Two lifting columns, 110 mm across, rise through 114 mm openings in the deck of a sterile chamber from drives below it, and each needs a fixed guide housing on the deck, 12 a year in all. The housing takes a plain bush 122 × 50 mm and a scraper 122 × 8 mm at its top, four M5 screws on 138 mm for a cover or table there, and four M8 screws on 130 mm from below, where a 3 mm sealing cord goes round its foot. The column tilts with up to 90 N m, its carriage comes as near as 89 mm below the deck's surface, its head comes down to 410 mm above the deck, and the cover is 10 mm thick.

A tilting column is guided best by a bush far from its carriage, so the housing should be as tall as the column's head allows. At 375 mm, plus the 10 mm cover, it stays 25 mm under the head. The bush's middle is then at least 431 mm from the carriage, and 90 N m puts about 210 N on it.

I turn it from 316, 150 mm across. The bore is 114 mm, 2 mm clear of the column all round. It opens to 122 mm for the top 58 mm, where bush and scraper sit on one shoulder.

At the foot, a step 3 mm deep and 2.4 mm high holds the cord outside the screws and squeezes it by 20%. All threads are blind, so none leads from the base into the chamber.

CAD program (FreeCAD, mm):

```python
"""Sleeve."""

import math
import FreeCAD as App
import Part
from FreeCAD import Vector

LEAD_IN = 0.5
O_RING_GAP = 2.4  # squeezes a 3 mm cord by 20%


def circle(pcd, count, start=0):
    return [(pcd / 2 * math.cos(math.radians(start + 360 * k / count)), pcd / 2 * math.sin(math.radians(start + 360 * k / count))) for k in range(count)]


SLEEVE_D, SLEEVE_H, SLEEVE_BORE, SLEEVE_PCD, SLEEVE_FOOT_PCD, BUSH_D, BUSH_L, SCRAPER_L = 150, 375, 114, 138, 130, 122, 50, 8


def spin(corners):
    """Revolves a half section (radius, z) about Z."""
    points = [Vector(u, 0, v) for u, v in corners]
    face = Part.Face(Part.makePolygon(points + points[:1]))
    return face.revolve(Vector(0, 0, 0), Vector(0, 0, 1), 360)


def bores(d, points, z0, z1):
    """Round holes (or pins) at points, from z0 to z1 along Z."""
    return [Part.makeCylinder(d / 2, abs(z1 - z0), Vector(x, y, min(z0, z1))) for x, y in points]


r = SLEEVE_D / 2
sleeve = spin([
    (SLEEVE_BORE / 2, 0),
    (r - 3, 0),
    (r - 3, O_RING_GAP),
    (r, O_RING_GAP),
    (r, SLEEVE_H - LEAD_IN),
    (r - LEAD_IN, SLEEVE_H),
    (BUSH_D / 2 + LEAD_IN, SLEEVE_H),
    (BUSH_D / 2, SLEEVE_H - LEAD_IN),
    (BUSH_D / 2, SLEEVE_H - BUSH_L - SCRAPER_L),
    (SLEEVE_BORE / 2, SLEEVE_H - BUSH_L - SCRAPER_L),
])
sleeve = sleeve.cut(bores(8, circle(SLEEVE_FOOT_PCD, 4, 45), 0, 20))
sleeve = sleeve.cut(bores(5, circle(SLEEVE_PCD, 4, 45), SLEEVE_H, SLEEVE_H - 18))

result = sleeve
Part.show(result)
```
